The landing gear of a drone hangs from its six arm tubes. Under each tube lies a saddle, and your part closes over the top and holds it there.

From the tube's axis, with z up and y across: the tube is 30 mm in diameter. The saddle is 10 mm wide along the tube, its top face is 0.5 below the axis, and it has M3 threads at y = ±21.5. The screws are put in from above with a hex key, by a mechanic who may be changing an arm in a farmyard.

In a full-thrust climb with a loaded battery tray the saddle pulls down with up to 100 N, on four of the arms 12 mm to one side. On landing the load reverses and the tube presses on the saddle instead. The tube is thin, with a 1 mm wall, and must not be dented. We need 2,400 a year.

With a pull of 100 N at most, stiffness and an even grip matter more than strength, as long as the screws are tightened lightly. The strap is a half ring, 30 mm inside and 35 outside, so it bears all round the upper half of the thin tube. It is 10 mm wide like the saddle.

Two ears reach to 50 mm across and have 3.4 mm holes at ±21.5. Their undersides stop 0.5 mm above the axis. That leaves 1 mm to the saddle, so the screws tighten on the tube before the ears can meet. The ears are 3.5 mm thick. With the pull to one side, the nearer screw takes 78 N, about 4 mm out from the ring, and the bending stress from it is under 20 MPa in 6061. Tightening loads the ears far more. At the usual 1 N m an M3 screw draws with about 1,700 N, which makes some 330 MPa and bends the ear, since 6061-T6 yields at about 275. So the screws must be tightened to only 0.2 N m, with a preset torque driver and threadlocker. Each then draws with about 330 N, four times its share of the pull, and the stress is 65 MPa in the ear and at most 180 in the 2.5 mm ring. From about 0.3 N m the ring can yield, and a plain hex key easily gives more. So as drawn the strap misses the need that a mechanic can fit it with a hex key in a farmyard. A driver preset to 0.2 N m, with a 2.5 mm hex bit, must go with every drone, and its manual must rule out a plain key for these screws.

A 2.2 mm radius blends ring and ear, and still leaves a flat for an M3 cap head. I mill the outline from a block in one pass round, then drill the two holes edgewise in a jig. It is tumbled so that no sharp edge marks the tube, and anodised.

CAD program (build123d, mm):

```python
"""Arm strap. It is drawn with x across the tube, y up and z along it; the origin is on the tube's axis, midway along the strap."""

from build123d import *

BOOM_D = 30
CLEAR = {3: 3.4, 4: 4.5, 5: 5.5}  # ISO 273 clearance holes
PITCH = {3: 0.5, 4: 0.7, 5: 0.8, 6: 1}
BLEND_R = 2.2
SUPPORT_T = 10
SUPPORT_W = 50
SUPPORT_GAP = 0.5
SUPPORT_SCREW_Y = 21.5
STRAP_D = 35
STRAP_EAR_Z = 4
UP = (Align.CENTER, Align.CENTER, Align.MIN)


def facing(point, way):
    """A place whose z axis points that way."""
    return Plane(origin=point, z_dir=way).location


def bore(d, point, way, depth, tip=False):
    """Cuts a hole into the part in hand, from a point along a direction; tip: the narrower core hole goes three pitches deeper."""
    with Locations(facing(point, way)):
        Cylinder(d / 2, depth, align=UP, mode=Mode.SUBTRACT)
        if tip:
            core = d - PITCH[d]
            with Locations((0, 0, depth)):
                Cylinder(core / 2, 3 * PITCH[d], align=UP, mode=Mode.SUBTRACT)


def strap_outline():
    with BuildSketch() as outline:
        Circle(STRAP_D / 2)
        Rectangle(SUPPORT_W, 2 * STRAP_EAR_Z)
        fillet([v for v in outline.vertices() if v.Y > 1 and abs(v.X) < STRAP_D / 2], BLEND_R)
        Circle(BOOM_D / 2, mode=Mode.SUBTRACT)
        split(bisect_by=Plane((0, SUPPORT_GAP, 0), z_dir=(0, 1, 0)))
    return outline.sketch


with BuildPart() as strap:
    extrude(strap_outline(), amount=SUPPORT_T / 2, both=True)
    for side in (1, -1):
        bore(CLEAR[3], (side * SUPPORT_SCREW_Y, STRAP_EAR_Z, 0), (0, -1, 0), STRAP_EAR_Z)

result = strap.part
```
